- Runs on the front caster wheel of a robotic mower, over grass and paving.
- Axle height: 47 mm above ground.
- Hub, from the wheel's middle plane: Ø74 rim, 46 mm wide, between two Ø79.8 flanges, each 3 mm thick, with a 1.2 mm radius in the corner between rim and flange that the tyre must clear. Hub halves close from both sides and are screwed together.
- Each flange edge may carry a moulding stub 0.6 mm high.
- The wheel swivels about a vertical axis 30 mm ahead of its axle and 4 mm to one side. Nothing may reach farther than 83 mm from that axis.
- The fork passes 52 mm above the axle.
- Load 75 N; it often swivels on the spot.
- Sun, frost and water. 6,000 a year.

Swivelling on the spot is what harms turf, so the tread is crowned: radius 47 mm in the middle and about 3.5 mm less at the edges. Contact stays near the middle and scrubs less. The profile is smooth, with rounded outer corners.

EPDM stands sun and frost. The ring is pressed in a mould that parts on the crown.

The bore is 72.6 mm for a 74 mm rim, so the rubber is stretched by 1.9 % and grips without glue. The flanges sit in recesses 3 mm deep in both sides and keep the tyre from walking off. The recesses have a radius of 40.5 mm against the flange's 39.9 mm, which leaves room for the stubs.

It is 52 mm wide, flush with the hub. While swivelling, its farthest point passes about 79 mm from the axis.

CAD program (FreeCAD, mm):

```python
"""Caster tyre. Its recesses clear the gates on the hubs' flanges."""

import math

import FreeCAD as App
import Part
from FreeCAD import Vector

THIN_COVE_R = 1.2
GATE_ROOM = 0.6  # for the stub that a trimmed gate leaves
CASTER_R = 47
CASTER_WIDE = 52
CASTER_EDGE_R = 42.5
CASTER_RIM_R, CASTER_STRETCH = CASTER_EDGE_R - 5.5, 0.7  # the tyre is stretched over the rim
CASTER_FLANGE_R = CASTER_RIM_R + 2.9

half, recess, bore = CASTER_WIDE / 2, CASTER_FLANGE_R + GATE_ROOM, CASTER_RIM_R - CASTER_STRETCH

# The tread's arc runs through (CASTER_EDGE_R + 1, +-half) and (CASTER_R, 0)
bulge = CASTER_R - (CASTER_EDGE_R + 1)
tread_r = (half**2 + bulge**2) / (2 * bulge)
tread_centre = Vector(CASTER_R - tread_r, 0, 0)

# The round between the tread and the side
round_r = 2.5
round_z = half - round_r
round_x = tread_centre.x + math.sqrt((tread_r - round_r)**2 - round_z**2)
angle = math.atan2(round_z, round_x - tread_centre.x)
middle = (angle + math.pi / 2) / 2
tread_end = (round_x + round_r * math.cos(angle), round_z + round_r * math.sin(angle))
round_mid = (round_x + round_r * math.cos(middle), round_z + round_r * math.sin(middle))

side = [(round_x, half), (recess, half), (recess, half - 3), (bore + THIN_COVE_R, half - 3), (bore, half - 3 - THIN_COVE_R)]
points = [Vector(r, 0, z) for r, z in side + [(r, -z) for r, z in side[::-1]]]

top_end, top_mid = Vector(tread_end[0], 0, tread_end[1]), Vector(round_mid[0], 0, round_mid[1])
low_end, low_mid = Vector(tread_end[0], 0, -tread_end[1]), Vector(round_mid[0], 0, -round_mid[1])

edges = [
    Part.Arc(low_end, Vector(CASTER_R, 0, 0), top_end).toShape(),
    Part.Arc(top_end, top_mid, points[0]).toShape(),
]
edges += [Part.LineSegment(a, b).toShape() for a, b in zip(points, points[1:])]
edges.append(Part.Arc(points[-1], low_mid, low_end).toShape())

section = Part.Face(Part.Wire(edges))
tyre = section.revolve(Vector(0, 0, 0), Vector(0, 0, 1), 360)

result = tyre
Part.show(result)
```
